In a robot's wrist, a 10 mm cross shaft with a bevel gear passes through the pivot of the tilting fork. We need the hollow pivot that carries both. Measure from the seat it is screwed to, outward positive.

- Casting: a 34 mm bore, 22 mm deep and open into the gear room, with six M3 threads on a 42 mm circle.
- Cross shaft: two bearings 10 × 22 × 6. The inner one begins at −25 mm, at the gear. The outer one ends at 14 mm, at the shaft's shoulder, and floats on a wave washer 17.8 × 21.6 mm, 1.2 mm high.
- Fork: a 50 × 65 × 7 bearing from 6 to 13 mm, with up to 1.2 kN radially.

The same part serves again at the far end of a belt. No fork bearing sits on it there, and it stands in a 51 mm bore. That makes 1,600 a year.

Two stepped diameters do the work. A 34 mm spigot, 25 mm long, centres the piece in the casting. A 50 mm head, 14 mm high, is the fork bearing's seat. The head also passes the 51 mm bore, so one part fits both places.

I turn it in 42CrMo4 from both ends and grind the 50 mm seat, since the inner ring is pressed on. Aluminium would be lighter, but a pressed steel ring and a wall this full of holes ask for steel.

Each end is bored 22.03 mm for a shaft bearing; the 0.03 mm is room for retaining compound at the gear and lets the outer bearing slide. Between them the bore is 18 mm, which leaves a shoulder for the bearing and for the wave washer. The outer seat is 7.2 mm deep, bearing plus washer.

Six M3 × 20 screws go through the head and hold 6 mm in the casting.

The part in build123d (millimetres):

```python
"""Trunnion. z points outward from the wrist's centre; the seat that the piece is screwed to, the brief's zero, lies at z = 46."""

import math
from collections import namedtuple
from functools import cache
from build123d import *

Facing = namedtuple("Facing", "at d stock spigot", defaults=[0])  # a round face, with the stock above it
Bore = namedtuple("Bore", "at d depth lead", defaults=[0.5])  # lead: the chamfer at its mouth
Pocket = namedtuple("Pocket", "at corners height lead", defaults=[0])  # at: its floor
Holes = namedtuple("Holes", "at spots d depth kind sink", defaults=["drill", None])  # drill, flat, tap or ream; sink: a counterbore (d, height) above the plane
Slot = namedtuple("Slot", "at start end w depth")
Notch = namedtuple("Notch", "at start end depth", defaults=[1.5])  # a 90 degree V right across a land, for a gauge pin
Contour = namedtuple("Contour", "at corners depth stock")  # an outside wall, down from the plane
Round = namedtuple("Round", "outside inside grooves threads cuts keyway", defaults=[(), (), (), (), None])  # a turned piece: corners (r, z) with z rising; grooves (d, z0, z1); keyway (bore, z0, z1)
PITCH = {2.5: 0.45, 3: 0.5, 4: 0.7, 5: 0.8, 6: 1, 8: 1.25, 10: 1.5, 12: 1.75, 14: 1.5, 16: 1.5, 24: 1}  # M14 to M24 are fine threads, for plugs and optics
CLEAR = {2.5: 2.9, 3: 3.4, 4: 4.5, 5: 5.5, 6: 6.6, 8: 9, 10: 11, 12: 13.5}  # ISO 273, medium
KEYS = {10: (3, 3, 1.8, 1.4), 14: (5, 5, 3, 2.3), 20: (3, 3, 1.7, 1.5), 24: (8, 7, 4, 3.3)}  # DIN 6885 by shaft: width, height, depth in shaft, in hub; the 20 mm row is a smaller key than the standard's, for a thin tube
WAVE_WASHER = (17.8, 21.6, 0.3, 1.2)  # bore, outside, thickness, working height
SLIP = 0.04  # off a spigot that is pushed in by hand
TIGHT = 0.01  # on a dowel or a large bearing's seat, and off the bore of a keyed hub that is pressed on
BOND = 0.03  # play in a seat that retaining compound fills
PRESSURE_ANGLE = math.radians(20)
BACKLASH = 0.05
RUN_OUT = 3  # pitches of drilled hole under a thread
WAYS = {"+X": (1, 0, 0), "-X": (-1, 0, 0), "+Y": (0, 1, 0), "-Y": (0, -1, 0), "+Z": (0, 0, 1), "-Z": (0, 0, -1)}


def facing(way, x=0, y=0, z=0):
    return Plane((x, y, z), x_dir=(0, 1, 0) if "X" in way else (1, 0, 0), z_dir=WAYS[way])


def on(at, x=0, y=0, z=0):
    return Plane(at.from_local_coords((x, y, z)), x_dir=at.x_dir, z_dir=at.z_dir)


def polar(r, angle, centre=(0, 0)):
    return centre[0] + r * math.cos(math.radians(angle)), centre[1] + r * math.sin(math.radians(angle))


def ring(d, count, start=0):
    return tuple(polar(d / 2, start + 360 * k / count) for k in range(count))


def box(x0, y0, x1, y1, r=0):
    return [(x0, y0, r), (x1, y0, r), (x1, y1, r), (x0, y1, r)]


def steps(z, *sections, lead=0.5, bore=False):
    """The corners of a stepped shaft or bore that starts at z, from (diameter, end) pairs, with a chamfer on each edge."""
    corners, sizes = [], [math.inf if bore else 0, *(d for d, _ in sections), math.inf if bore else 0]
    for (d, end), before, after in zip(sections, sizes, sizes[2:]):
        corners += [(d / 2, at, -lead if d and (other - d if bore else d - other) > 4 * lead else 0) for at, other in ((z, before), (end, after))]
        z = end
    return corners


def bored(z, *sections, lead=0.5):
    return steps(z, *sections, lead=lead, bore=True)


CENTRE = ((0, 0),)
TRUNNION_SEAT = 46
TRUNNION_D, TRUNNION_SCREWS = 34, ring(42, 6, 30)
SMALL_BACK = 21
TRUNNION_END = 60
TRUNNION = Round(steps(SMALL_BACK, (TRUNNION_D - SLIP, TRUNNION_SEAT), (50 + TIGHT, TRUNNION_END)), bored(SMALL_BACK, (22 + BOND, SMALL_BACK + 6), (18, TRUNNION_END - 6 - WAVE_WASHER[3]), (22 + BOND, TRUNNION_END), lead=0.3),
                 cuts=[Holes(facing("+Z", z=TRUNNION_END), TRUNNION_SCREWS, CLEAR[3], TRUNNION_END - TRUNNION_SEAT + 1)])


def corner_path(corners, closed=True):
    """The way round corners (x, y) or (x, y, r), where r > 0 rounds and r < 0 chamfers: (point, radius, middle) for each move; a radius > 0 turns left."""
    moves = []
    for k, corner in enumerate(corners):
        here, r = complex(*corner[:2]), corner[2] if len(corner) > 2 else 0
        if not r or not closed and k in (0, len(corners) - 1):
            moves.append((here, 0, None))
            continue
        back, on = (complex(*corners[i % len(corners)][:2]) - here for i in (k - 1, k + 1))
        back, on = back / abs(back), on / abs(on)
        half = math.acos(max(-1, (back / on).real)) / 2
        reach = r / math.tan(half) if r > 0 else -r
        middle = here + (back + on) / abs(back + on) * r * (1 / math.sin(half) - 1) if r > 0 else None
        moves += [(here + back * reach, 0, None), (here + on * reach, math.copysign(r, (back / on).imag) if r > 0 else 0, middle)]
    return [m for m, before in zip(moves, moves[-1:] + moves) if abs(m[0] - before[0]) > 1e-6]


def inset(corners, by):
    """An outline moved inward, or outward if by is negative."""
    points = [complex(*c[:2]) for c in corners]
    if sum((a.conjugate() * b).imag for a, b in zip(points, points[1:] + points[:1])) < 0:
        return inset(corners[::-1], by)
    out = []
    for a, b, c, corner in zip(points[-1:] + points, points, points[1:] + points[:1], corners):
        n, m = 1j * (b - a) / abs(b - a), 1j * (c - b) / abs(c - b)
        p, r = b + by * (n + m) / (1 + (n / m).real), corner[2] if len(corner) > 2 else 0
        out.append((p.real, p.imag, r and max(r - by * math.copysign(1, (m / n).imag), 0)))
    return out


def outline(corners, at=Plane.XY):
    moves, xy = corner_path(corners), lambda p: at.from_local_coords((p.real, p.imag, 0))
    return Wire([Edge.make_three_point_arc(xy(a[0]), xy(b[2]), xy(b[0])) if b[1] else Edge.make_line(xy(a[0]), xy(b[0])) for a, b in zip(moves, moves[1:] + moves[:1])])


def prism(corners, at, height, draft=0, edge=0, mode=Mode.ADD):
    """Extrudes an outline, with draft and a radius on its far edge."""
    solid = extrude(Face(outline(corners, at)), height, dir=at.z_dir, mode=Mode.PRIVATE).solid()
    if draft:
        sides = [f for f in solid.faces() if abs(f.normal_at().dot(at.z_dir)) < 0.5]
        solid = solid.draft(sides, at, draft)
    if edge:
        solid = solid.fillet(edge, solid.faces().sort_by(Axis(at.origin, at.z_dir))[-1].edges())
    add(solid, mode=mode)


def turned(profile, at=Plane.XY, mode=Mode.ADD):
    """Revolves a profile of corners (radius, height) about the plane's z."""
    revolve(Face(outline(profile, Plane(at.origin, x_dir=at.x_dir, z_dir=-at.y_dir))), Axis(at.origin, at.z_dir), mode=mode)


def rod(d, z0, z1, at=Plane.XY, spots=CENTRE, mode=Mode.ADD):
    add([Solid.make_cylinder(d / 2, z1 - z0, on(at, *spot, z0)) for spot in spots], mode=mode)


def tool_shapes(cut):
    """What the tools take away for one machined feature."""
    def revolved(profile, at):
        return Solid.revolve(Face(outline(profile, Plane(at.origin, x_dir=at.x_dir, z_dir=-at.y_dir))), 360, Axis(at.origin, at.z_dir))
    if isinstance(cut, Facing):
        return [revolved(box(cut.spigot / 2, 0, cut.d / 2, cut.stock + 1), cut.at)]
    if isinstance(cut, Pocket):
        mouth = [Solid.make_loft([outline(inset(cut.corners, -by), on(cut.at, z=cut.height - cut.lead + by)) for by in (-0.2, cut.lead + 0.2)], True)] if cut.lead else []
        return [Solid.extrude(Face(outline(cut.corners, cut.at)), cut.at.z_dir * (cut.height + 1)), *mouth]
    if isinstance(cut, Slot):
        a, b = Vector(cut.start), Vector(cut.end)
        with BuildSketch(on(cut.at, *((a + b) / 2 - (0, 0, cut.depth))), mode=Mode.PRIVATE) as floor:
            SlotCenterToCenter((b - a).length, cut.w, math.degrees(math.atan2((b - a).Y, (b - a).X)))
        return [Solid.extrude(floor.sketch.face(), cut.at.z_dir * (cut.depth + 0.2))]
    if isinstance(cut, Notch):
        a, b = (cut.at.from_local_coords((*p, 0)) for p in (cut.start, cut.end))
        half = cut.depth + 0.2
        return [Solid.extrude(Face(outline([(-cut.depth, 0), (0.2, -half), (0.2, half)], Plane(a, x_dir=cut.at.z_dir, z_dir=b - a))), b - a)]
    r = cut.d / 2
    if isinstance(cut, Bore):
        return [revolved([(0, -cut.depth), (r, -cut.depth), *([(r, -cut.lead), (r + cut.lead + 0.2, 0.2)] if cut.lead else [(r, 0.2)]), (0, 0.2)], cut.at)]
    low, end = (r - PITCH[cut.d] / 2, cut.depth + RUN_OUT * PITCH[cut.d]) if cut.kind == "tap" else (r - 0.1, cut.depth + 1) if cut.kind == "ream" else (r, cut.depth)
    profile = [(0, -end - (0 if cut.kind == "flat" else low * math.tan(math.radians(20)))), (low, -end), *([(low, -cut.depth), (r, -cut.depth)] if low < r else [])]
    profile += [(r, 0), (cut.sink[0] / 2, 0), (cut.sink[0] / 2, cut.sink[1] + 1), (0, cut.sink[1] + 1)] if cut.sink else [(r, 0.2), (0, 0.2)]
    return [revolved(profile, on(cut.at, *spot)) for spot in cut.spots]


def machine(cuts):
    """Faces, bores and pockets one by one, then all the holes."""
    for cut in cuts:
        if not isinstance(cut, (Holes, Contour)):
            add(tool_shapes(cut), mode=Mode.SUBTRACT)
    for flat in (True, False):
        if holes := [shape for cut in cuts if isinstance(cut, Holes) and (cut.kind == "flat") == flat for shape in tool_shapes(cut)]:
            add(holes, mode=Mode.SUBTRACT)


def radius_at(corners, z):
    return [c[0] for c in corners if c[1] <= z][-1]


def inner_groove(piece, d, z):
    return bool(piece.inside) and d < radius_at(piece.inside, z) + radius_at(piece.outside, z)


def round_body(piece):
    """Revolves a Round, then cuts its grooves, female threads, keyway and milled features."""
    inside = piece.inside or [(0, piece.outside[0][1]), (0, piece.outside[-1][1])]
    turned([*piece.outside, *inside[::-1]])
    for d, z0, z1 in piece.grooves:
        turned(box(d / 2, z0, radius_at(inside, z0) - 0.2 if inner_groove(piece, d, z0) else radius_at(piece.outside, z0) + 0.2, z1), mode=Mode.SUBTRACT)
    for thread in piece.threads:
        if not thread.male:
            rod(thread.d, *sorted(thread[3:]), mode=Mode.SUBTRACT)
    if piece.keyway:
        keyway(*piece.keyway)
    machine(piece.cuts)


def keyway(bore, z0, z1):
    w, _, _, depth = KEYS[bore]
    prism(box(0, -w / 2, bore / 2 + depth, w / 2), Plane.XY.offset(z0), z1 - z0, mode=Mode.SUBTRACT)


def flank(module, teeth, backlash=BACKLASH):
    """An involute flank of 20 degrees from the root to the tip: radius, and angle from the middle of the tooth."""
    pitch, involute = module * teeth / 2, lambda a: math.tan(a) - a
    base, root, tip = pitch * math.cos(PRESSURE_ANGLE), pitch - 1.25 * module, pitch + module
    half = lambda r: math.degrees((math.pi - 2 * backlash) / 2 / teeth + involute(PRESSURE_ANGLE) - involute(math.acos(base / r)))
    low = max(base, pitch - 0.9 * module)
    return [(root, 180 / teeth - math.degrees(0.1 * module / pitch)), *((r, half(r)) for r in (low, (low + tip) / 2, tip))]


def cut_teeth(gear):
    (root, at_root), *points = flank(gear.module, gear.teeth)
    step = 360 / gear.teeth
    with BuildSketch(Plane.XY.offset(gear.start), mode=Mode.PRIVATE) as gaps:
        with BuildLine():
            left, right = ThreePointArc(*(polar(r, a) for r, a in points)), ThreePointArc(*(polar(r, step - a) for r, a in points))
            Polyline(left @ 1, polar(points[-1][0] + 1, step / 2), right @ 1)
            floor = Line(polar(root, at_root), polar(root, step - at_root))
            TangentArc(floor @ 0, left @ 0, tangent=-(floor % 0))
            TangentArc(floor @ 1, right @ 0, tangent=floor % 1)
        make_face()
    gap = Solid.extrude(gaps.sketch.face(), (0, 0, gear.end - gear.start))
    add([Rot(0, 0, step * k) * gap for k in range(gear.teeth)], mode=Mode.SUBTRACT)


def turned_piece(piece, gear=None):
    with BuildPart() as part:
        round_body(piece)
        if gear:
            cut_teeth(gear)
    return part.part


@cache
def make_trunnion():
    return turned_piece(TRUNNION)


result = make_trunnion()
```
